Between the lower packing of a paint pump and the disc springs that load it, this piece passes on about 1,150 N and lets paint out sideways from round the piston. With the packing's top face as zero, the springs' 31.5 mm outer rim bears at 24 mm and a 6 mm outlet opens in the wall of the 32 mm body bore at 12 mm; a 19 mm piston slides through the middle. It stands in water-based and solvent paint at up to 207 bar, with 1.8 L/min passing, and it may be fitted at any angle to the outlet; yearly need, 3,000.

The angle to the outlet is not controlled, so paint has to reach the port from all round. Four 6 mm holes at mid-length lead into a waist 28 mm in diameter and 14 mm long, which forms a 2 mm deep channel inside the 32 mm bore. Paint runs both ways round it: 30 cm³/s / (2 × 28 mm²) is about 0.5 m/s.

The two end collars are 31.8 mm across, which centres the piece and gives the spring rim and the packing a seat. The 21 mm bore leaves 1 mm round the piston, so the two never touch.

Pressure acts on all sides, so only the spring load counts. At the holes the section is about 185 mm², and 1,150 / 185 = 6 MPa.

Stainless 303 stands the paint and turns freely. The piece is turned from bar, with the holes drilled across.

The model, in CadQuery:

```python
"""Packing spacer."""

import cadquery as cq

THROAT = 21
BORE = 32
SPACER_L = 24

z = SPACER_L / 2
d = 6

part = (
    cq.Workplane("XY")
    .circle((BORE - 0.2) / 2)
    .extrude(SPACER_L)
    .faces("<Z or >Z")
    .edges()
    .chamfer(0.3)
)
groove = (
    cq.Workplane("XY", origin=(0, 0, 5))
    .circle(BORE / 2 + 1)
    .circle((BORE - 4) / 2)
    .extrude(SPACER_L - 10)
)
throat = cq.Workplane("XY").circle(THROAT / 2).extrude(SPACER_L)
part = part.cut(groove).cut(throat)

drilled = part
for plane in ("YZ", "XZ"):
    drilled = drilled.cut(
        cq.Workplane(plane, origin=(0, 0, z)).circle(d / 2).extrude(30, both=True)
    )

result = drilled
```
